This panel closes the top of a serving robot's head and carries its controls. Heights are from the tub floor that it stands on, y from its straight front edge, x from its middle.

- Tub: 283 mm wide, 91.5 mm deep at the middle, bowed at the back; its rim is about 9 mm high in the middle and falls to about 4 mm at the ends. Four screws, 3.5 mm, come from below at x = ±52, y = 29 and 69 mm.
- Emergency stop: 22 mm switch at x = −102, y = 42 mm, cap 31 mm wide and 22.8 mm above its seat, with a yellow collar 47 mm wide on that seat. A palm must reach it. The tub is open 70 mm wide below.
- Start button: 16 mm switch at x = 102, y = 42 mm, cap 33 mm; tub opening 43 mm.
- Ceiling camera at x = 0, y = 50.5 mm: lens top at 14 mm, lamp ring 46 mm wide, under a 57 × 2 mm window.
- Microphones and a light sensor stand just behind the front edge.
- 2,400 a year.

The camera's lens stands 14 mm up, above the tub's rim, so the panel can't be flat. It rises to a hump of 21 mm in the middle, with the window let in flush and a 50 mm opening below it for lens and lamps. Towards the ends it falls back to the rim.

I mould it in ABS, 2.2 mm thick, since wells and bosses then come with the part.

The stop switch sits in a well whose seat lies 8 mm below the tub's floor, in the opening there. Its cap then ends at 14.8 mm, proud of the surface round it, and the well widens upward from 52 mm to leave room for fingers. The start button's well is shallower, with a 16.3 mm hole.

The front of the hump is bevelled. It has a slot of 27 × 4.4 mm for the light sensor and rows of 1 mm holes for the microphones; more such holes at the back are vents. Four bosses take the screws from below, so none shows.

The model, in build123d:

```python
"""Top panel, in the robot's coordinates: the tub's floor is at z = 1266, the panel's straight front edge at y = 79, and the crown, the top of the head round the tub, at z = 1275 in the middle."""

import functools
import math
from build123d import *

SIDES = (-1, 1)  # left, right
FAR = 700
DRAFT = 1.0
PILOT, BOSS_D = 2.8, 7  # for 3.5 thread-forming screws
CROWN_Z = 1275
PANEL_X, PANEL_FRONT, PANEL_BOW, PANEL_Y, PANEL_T, PANEL_SINK, PANEL_BEVEL = 141, 79, 169.5, 121, 2.2, 9, 28
HUMP = [(0, 12), (18, 12), (34, 11.4), (52, 7), (70, 1.6), (90, -0.7), (116, -2.6), (150, -6.2)]  # x, height over the crown
STOP_X = -102
STOP_WELL = 68
STOP_FLOOR = 52
STOP_DEEP = 17
STOP_HOLE = 22.3
BUTTON_X, BUTTON_D, BUTTON_DEEP, BUTTON_HOLE = 102, 33, 12, 16.3
WINDOW_Y, WINDOW_D, WINDOW_T, WINDOW_CLEAR = 129.5, 57, 2, 50
PEEP_Y, PEEP_L, PEEP_W, PORE_D = 83.8, 27, 4.4, 1
PANEL_SCREWS = [(x * 52, y) for x in SIDES for y in (108, 148)]
HUMP_Z = CROWN_Z + HUMP[0][1]


def lean(height, angle=DRAFT):
    return height * math.tan(math.radians(angle))


def across(y):
    """A sketch plane for front views: its x is x and its y is z, and it faces the front."""
    return Plane.XZ.offset(-y)


def post(x, y, z0, z1, d0, d1=None):
    """An upright cylinder, or a cone from d0 at its foot to d1."""
    foot = Plane((x, y, z0))
    return Solid.make_cylinder(d0 / 2, z1 - z0, foot) if d1 is None else Solid.make_cone(d0 / 2, d1 / 2, z1 - z0, foot)


def lofted(*faces):
    return Solid.make_loft([face.outer_wire() for face in faces], ruled=True)


def panel_plan(inset, z):
    """The oblong of the top panel: straight in front, bowed behind."""
    radius = PANEL_Y - PANEL_FRONT
    x, r, sag = PANEL_X - radius, radius - inset, PANEL_BOW - PANEL_Y - radius
    angle = 2 * math.atan(sag / x)
    joint, toe = (x + r * math.sin(angle), PANEL_Y + r * math.cos(angle), z), (x, PANEL_Y - r, z)
    flip = lambda p: (-p[0], *p[1:])
    return Face(Wire([Edge.make_line(flip(toe), toe), Edge.make_three_point_arc(toe, (x + r, PANEL_Y, z), joint),
                      Edge.make_three_point_arc(joint, (0, PANEL_BOW - inset, z), flip(joint)), Edge.make_three_point_arc(flip(joint), (-x - r, PANEL_Y, z), flip(toe))]))


TUB_Z = CROWN_Z - PANEL_SINK


@functools.cache
def panel_body(inset=0.0, deeper=0):
    """The top panel: it follows the crown at its ends and rises to a bevelled hump in the middle."""
    with BuildPart() as body:
        with BuildSketch(across(0)):
            with BuildLine():
                top = Spline([(-x, CROWN_Z + h - inset) for x, h in HUMP[:0:-1]] + [(x, CROWN_Z + h - inset) for x, h in HUMP])
                Polyline(top @ 1, (HUMP[-1][0], TUB_Z - 40), (-HUMP[-1][0], TUB_Z - 40), top @ 0)
            make_face()
        extrude(amount=-FAR / 2)
        bevel = CROWN_Z + 0.5 - lean(inset, PANEL_BEVEL / 2)
        add(lofted(panel_plan(inset, TUB_Z - inset - deeper), panel_plan(inset + 0.15, bevel), panel_plan(inset + 0.15 + lean(15, PANEL_BEVEL), bevel + 15)), mode=Mode.INTERSECT)
    return body.part


def panel_wells(inset=0.0):
    """The hollows for the stop button, the window and the start button."""
    return [post(STOP_X, PANEL_Y, CROWN_Z - STOP_DEEP - inset, CROWN_Z + 6, STOP_FLOOR + 1.3 * inset, STOP_WELL + 7.2 + 2.2 * inset),
            post(0, WINDOW_Y, HUMP_Z - WINDOW_T - inset, HUMP_Z + 2, WINDOW_D + 0.5 + 2 * inset, WINDOW_D + 0.7 + 2 * inset),
            post(BUTTON_X, PANEL_Y, CROWN_Z - BUTTON_DEEP - inset, CROWN_Z + 2, BUTTON_D + 0.6 + 2 * inset, BUTTON_D + 1 + 2 * inset)]


def pores():
    """Microphone holes beside the slot, and vent holes in the hump's back."""
    front = [(side * (19 + 3.2 * k + 1.6 * row), PEEP_Y - 1.2 + 1.9 * row) for side in SIDES for row in (0, 1) for k in range(7 - row)]
    bow = lambda x: PANEL_BOW - (PANEL_BOW - 2 * PANEL_Y + PANEL_FRONT) * (x / 100) ** 2
    return front + [(x, bow(x) - 3.6 - 1.9 * row) for row in (0, 1) for x in (3 * (k - 9.5 + row / 2) for k in range(20 - row))]


with BuildPart() as panel:
    add(panel_body())
    add(panel_body(PANEL_T), mode=Mode.SUBTRACT)
    add([well & panel_body(PANEL_T / 2, 20) for well in panel_wells(PANEL_T)])
    add([post(x, y, TUB_Z, HUMP_Z, BOSS_D - 0.4, BOSS_D + 0.2) & panel_body(PANEL_T / 2) for x, y in PANEL_SCREWS])
    add(panel_wells(), mode=Mode.SUBTRACT)
    add([post(x, y, TUB_Z, TUB_Z + 12.5, PILOT + 0.1, PILOT - 0.1) for x, y in PANEL_SCREWS], mode=Mode.SUBTRACT)
    with BuildSketch(Plane.XY.offset(HUMP_Z + 1)):
        for place, d in (((STOP_X, PANEL_Y), STOP_HOLE), ((0, WINDOW_Y), WINDOW_CLEAR), ((BUTTON_X, PANEL_Y), BUTTON_HOLE)):
            with Locations(place):
                Circle(d / 2)
        with Locations((0, PEEP_Y)):
            SlotOverall(PEEP_L, PEEP_W)
        with Locations(pores()):
            Circle(PORE_D / 2)
    extrude(amount=-40, mode=Mode.SUBTRACT)

result = panel.part
```
